When a pupil lifts the robot car, its 12 mm steel caster ball must not fall out, yet the ball has to come out for cleaning without tools. This cup does both jobs. Measured from the ball's centre, the floor is 6 mm down. The fixed base ends in a flat seam 3.0 mm up, 16 mm across, from which a spigot 13.4 mm in diameter reaches 2 mm down. The spigot carries a bead 13.9 mm across with 35 degree flanks. In use the ball bears on the base above, so the cup holds only the ball's weight. Expect hair and grit, and 20,000 pieces a year.

The cup needs a lip smaller than the ball and a snap that survives many cleanings. Acetal suits both, because it springs back after being stretched.

The mouth is 11 mm across, so a lifted ball drops less than 0.5 mm before it rests on the lip. The lower face stays 2.6 mm above the floor. Inside, a 6.2 mm radius leaves 0.2 mm round the ball.

Two catches, each over 36 degrees of arc, hook 0.25 mm behind the spigot's bead. Elsewhere the bore clears the bead by 0.2 mm. With only two opposite catches the thin rim, 0.85 mm at the seam, can go oval instead of stretching all round. The ramps lean 35 degrees, so a pull frees the cup. They also let the moulding strip off its core without slides. The core fills the bore, so there the rim can't go oval, but lifting two short catches by 0.25 mm stretches it only about 1%, which acetal bears.

The model, in CadQuery:

```python
"""Caster cup. Origin at the ball's centre. Its lip keeps the ball in."""

import math
import cadquery as cq

TYRE_D = 44
AXLE_Z = TYRE_D / 2
MOTOR_H = 10
BOARD_T = 1.6
BOARD_TOP = AXLE_Z - MOTOR_H / 2
BOARD_Z = BOARD_TOP - BOARD_T
BALL_D, BALL_PLAY = 12, 0.2
CUP_END_D = 15.4
CUP_MOUTH = 11
CUP_END_Z = 2.6
CASTER_BASE_H = 6.4
CUP_SEAM_D = 16
SPIGOT_D = 13.4
SPIGOT_L = 2
SPIGOT_NECK = 0.9
SPIGOT_BEAD = 0.25
CUP_PLAY, CUP_CATCH_ARC, CUP_RAMP = 0.2, 36, 35  # two ramped catches: the rim goes oval, so the cup pulls off for cleaning; it stretches a little to strip off its core
RAMP_L = SPIGOT_BEAD / math.tan(math.radians(CUP_RAMP))


def spigot_side(seam):
    """The caster base's spigot from the seam down: neck, ramp, snap bead and lead-in."""
    r, neck = SPIGOT_D / 2, seam - SPIGOT_NECK
    return [(r, seam), (r, neck), (r + SPIGOT_BEAD, neck - RAMP_L), (r + SPIGOT_BEAD, seam - SPIGOT_L + RAMP_L), (r, seam - SPIGOT_L)]


seam, end, room = BOARD_Z - BALL_D / 2 - CASTER_BASE_H, CUP_END_Z - BALL_D / 2, BALL_D / 2 + BALL_PLAY
lip, bead = -math.sqrt(room**2 - (CUP_MOUTH / 2) ** 2), SPIGOT_D / 2 + SPIGOT_BEAD
bore = bead + CUP_PLAY
half_way = math.asin(lip / room) / 2

cup = (
    cq.Workplane("XZ")
    .polyline([(CUP_MOUTH / 2, lip), (CUP_MOUTH / 2, end), (CUP_END_D / 2, end), (CUP_SEAM_D / 2, seam), (bore, seam), (bore, seam - SPIGOT_L + 0.2),
               (room + 0.1, seam - SPIGOT_L - 0.5), (room, 0)])
    .threePointArc((room * math.cos(half_way), room * math.sin(half_way)), (CUP_MOUTH / 2, lip))
    .close()
    .revolve(360, (0, 0), (0, 1))
    .faces("<Z")
    .edges(cq.selectors.RadiusNthSelector(-1))
    .fillet(0.8)
)

# catches, with a lead-in above and a ramp below
catch = (
    cq.Workplane("XZ")
    .polyline([(bore, seam), (SPIGOT_D / 2, seam - 0.6), *spigot_side(seam)[1:3], (bead, seam - SPIGOT_L - 0.2), (bore + 0.2, seam - SPIGOT_L)])
    .close()
    .revolve(CUP_CATCH_ARC, (0, 0), (0, 1))
)
for way in (90, 270):
    cup = cup.union(catch.rotate((0, 0, 0), (0, 0, 1), way - CUP_CATCH_ARC / 2))

result = cup
```
